- Supports the bend of a prosthetic ankle spring ahead of its rear bolts, so that toe load does not pry on them.
- Coordinates from the floor under the toe: x toward the heel, z up.
- Underneath: a keel rising 17.2° to a crest at (183, 40.8), rounded 25 mm. Two 6 mm pins at x = 172, y = ±12 stand 6 mm proud, square to the rise.
- Above: the spring's outer bend, radius 56 mm about (211, 91). The spring is about 43 to 46 mm wide here and is located by its own bolts at x = 197.3.
- Support should begin at least 30 mm ahead of those bolts along their seat, which falls 16° toward the heel.
- Compression: about 5.6 kN in a step and 10.5 kN at proof load, besides bolt preload.
- Wet; 2,000 a year.

This piece is squeezed between two carbon plates and hardly bent. A solid block of carbon plies, pressed and cured as one, suits that load and adds little mass.

Its upper face follows the spring at a radius of 56.2 mm. The 0.2 mm difference leaves a bed for epoxy, because the spring's bolts and the keel's pins would otherwise locate the same joint twice.

Contact starts near x = 169, over 31 mm ahead of the bolts along the seat. The exposed nose is rounded with radii of 6, 15 and 8 mm. By itself the last arc would not run smoothly into the upper face: they would meet in an edge that turns by 40°, and toe load would bend the spring over it. This edge is therefore rounded to 5 mm, which moves the start of contact back by just under 2 mm. The tail runs over the keel's crest to x = 186.

Two blind holes, 6.1 mm across and 6.5 mm deep, take the pins with 0.5 mm spare at the end.

The part in FreeCAD (millimetres):

```python
"""Fulcrum."""

import math
import FreeCAD as App
import Part
from FreeCAD import Vector

SEAT_ANGLE = 16  # the keel's rear, on which the spring sits, falls toward the heel
FORE_ANGLE = 9  # the flat on which the forefoot washers bear
CREST = (183, 40.8)  # where the keel's rise meets the seat
CREST_R = 25
FORE_BOLT = (79.5, 11.2)
KEEL_LENGTH = 222
PACK_FRONT = 155
BEND_OUTER_R = 56
SHORT_LEAF_TOP = 109
PACK_WIDTHS = [(160, 15.3), (130, 16.2), (110, 17.3), (90, 18.7), (60, 21), (36, 23.2), (20, 24.5)]  # (z, half width)
BLOCK_BED, BLOCK_TAIL_X = 0.2, 186
BLOCK_FOOT_X = 165  # where its nose lifts off the keel
BLOCK_NOSE = [(6, 95), (15, 50), (8, 90)]  # (radius, degrees) of the arcs that run from there up round the nose and into the bend
BLOCK_EDGE_R = 5  # where the nose meets the bend: toe load bends the spring over it
BLOCK_PLAN = [(156, 16.8), (160, 18.8), (166, 20.6), (176, 22.4), (190, 24)]  # (x, half width), until it runs into the pack's sides
DOWEL_D, DOWEL_L, DOWEL_X, DOWEL_Y, DOWEL_IN_KEEL = 6, 10, 172, 12, 4
GLUE_PLAY = 0.1
FLOOR_PLAY = 0.5


def sin(angle):
    return math.sin(math.radians(angle))


def cos(angle):
    return math.cos(math.radians(angle))


def tan(angle):
    return math.tan(math.radians(angle))


def seat_z(x, above=0):
    """Height at x of the keel's seat, or of a plane that lies so far above it."""
    return CREST[1] - (x - CREST[0]) * tan(SEAT_ANGLE) + above / cos(SEAT_ANGLE)


def rise_z(x):
    """Height at x of the keel's straight rise to its crest."""
    return CREST[1] - (CREST[0] - x) * tan(RISE_ANGLE)


def fore_z(x):
    return FORE_BOLT[1] + (x - FORE_BOLT[0]) * tan(FORE_ANGLE)


BEND = 90 - SEAT_ANGLE
OUTER_FACE = (PACK_FRONT, 0, BEND_OUTER_R)
PAST_END = KEEL_LENGTH + 5
RISE_FOOT = (96, fore_z(96))
RISE_ANGLE = math.degrees(math.atan2(CREST[1] - RISE_FOOT[1], CREST[0] - RISE_FOOT[0]))
REACH = 50  # half the length of a prism that is trimmed afterwards


def toward(angle):
    """The direction at an angle above +x, seen from the side."""
    return Vector(cos(angle), 0, sin(angle))


def side_arc(centre, r, start, end):
    """An arc in the side view, between two angles."""
    points = [centre + toward(a) * r for a in (start, (start + end) / 2, end)]
    return Part.Arc(*points).toShape()


def outline(widths, axis):
    """A symmetric outline along an axis, through (distance, half width)."""
    sides = []
    for side in (1, -1):
        points = [axis * d + Vector(0, side * w, 0) for d, w in widths]
        curve = Part.BSplineCurve()
        curve.interpolate(points)
        sides.append((curve.toShape(), points))
    (right, right_points), (left, left_points) = sides
    return Part.Face(Part.Wire([
        right,
        Part.makeLine(right_points[-1], left_points[-1]),
        left,
        Part.makeLine(left_points[0], right_points[0]),
    ]))


def front_view(widths):
    """A prism along x through (z, half width)."""
    return outline(widths, Vector(0, 0, 1)).extrude(Vector(PAST_END, 0, 0))


def bend_centre(x, above, r):
    """The centre of the bend of a face that comes down at x and runs out so far above the seat."""
    return Vector(x + r, 0, seat_z(x, above) + r * tan(BEND / 2))


def block_section():
    """The nose, and the wedge between the keel's crest and the bend."""
    foot = Vector(BLOCK_FOOT_X, 0, rise_z(BLOCK_FOOT_X))
    edges = []

    # the nose, from where it leaves the keel
    at, angle = foot, RISE_ANGLE + 270
    for r, turn in BLOCK_NOSE[:-1]:
        centre = at - toward(angle) * r
        edges.append(side_arc(centre, r, angle, angle - turn))
        angle -= turn
        at = centre + toward(angle) * r

    # its last arc runs into the rounded edge, which touches the bend
    r = BLOCK_NOSE[-1][0]
    centre = at - toward(angle) * r
    bend, bend_r = bend_centre(*OUTER_FACE), BEND_OUTER_R + BLOCK_BED
    to_bend = bend - centre
    d, inner, outer = to_bend.Length, r - BLOCK_EDGE_R, bend_r + BLOCK_EDGE_R
    edge_start = math.degrees(
        math.atan2(to_bend.z, to_bend.x)
        + math.acos((d**2 + inner**2 - outer**2) / (2 * d * inner))
    )
    edges.append(side_arc(centre, r, angle, edge_start))
    edge_centre = centre + toward(edge_start) * inner
    to_bend = bend - edge_centre
    edge_end = math.degrees(math.atan2(to_bend.z, to_bend.x))
    edges.append(side_arc(edge_centre, BLOCK_EDGE_R, edge_start, edge_end))

    # the bend, down to the tail
    bend_end = 360 - math.degrees(math.acos((BLOCK_TAIL_X - bend.x) / bend_r))
    edges.append(side_arc(bend, bend_r, edge_end + 180, bend_end))

    # the keel's rounded crest and its rise
    tangent = CREST_R * tan((RISE_ANGLE + SEAT_ANGLE) / 2)
    rise_end = Vector(CREST[0], 0, CREST[1]) - toward(RISE_ANGLE) * tangent
    crest = rise_end - toward(RISE_ANGLE + 90) * CREST_R
    crest_start = math.degrees(math.acos((BLOCK_TAIL_X - crest.x) / CREST_R))
    edges.append(Part.makeLine(bend + toward(bend_end) * bend_r, crest + toward(crest_start) * CREST_R))
    edges.append(side_arc(crest, CREST_R, crest_start, RISE_ANGLE + 90))
    edges.append(Part.makeLine(rise_end, foot))
    return Part.Face(Part.Wire(edges))


def block_blank():
    """The fulcrum as it leaves its mould."""
    block = block_section().translated(Vector(0, -REACH, 0)).extrude(Vector(0, 2 * REACH, 0))
    plan = outline(BLOCK_PLAN, Vector(1, 0, 0)).extrude(Vector(0, 0, SHORT_LEAF_TOP))
    return block.common(plan).common(front_view(PACK_WIDTHS))


block = block_blank()
dowel_axis = toward(RISE_ANGLE + 90)
for y in (-DOWEL_Y, DOWEL_Y):
    start = Vector(DOWEL_X, y, rise_z(DOWEL_X)) - dowel_axis * DOWEL_IN_KEEL
    block = block.cut(Part.makeCylinder((DOWEL_D + GLUE_PLAY) / 2, DOWEL_L + FLOOR_PLAY, start, dowel_axis))

result = block
Part.show(result)
```
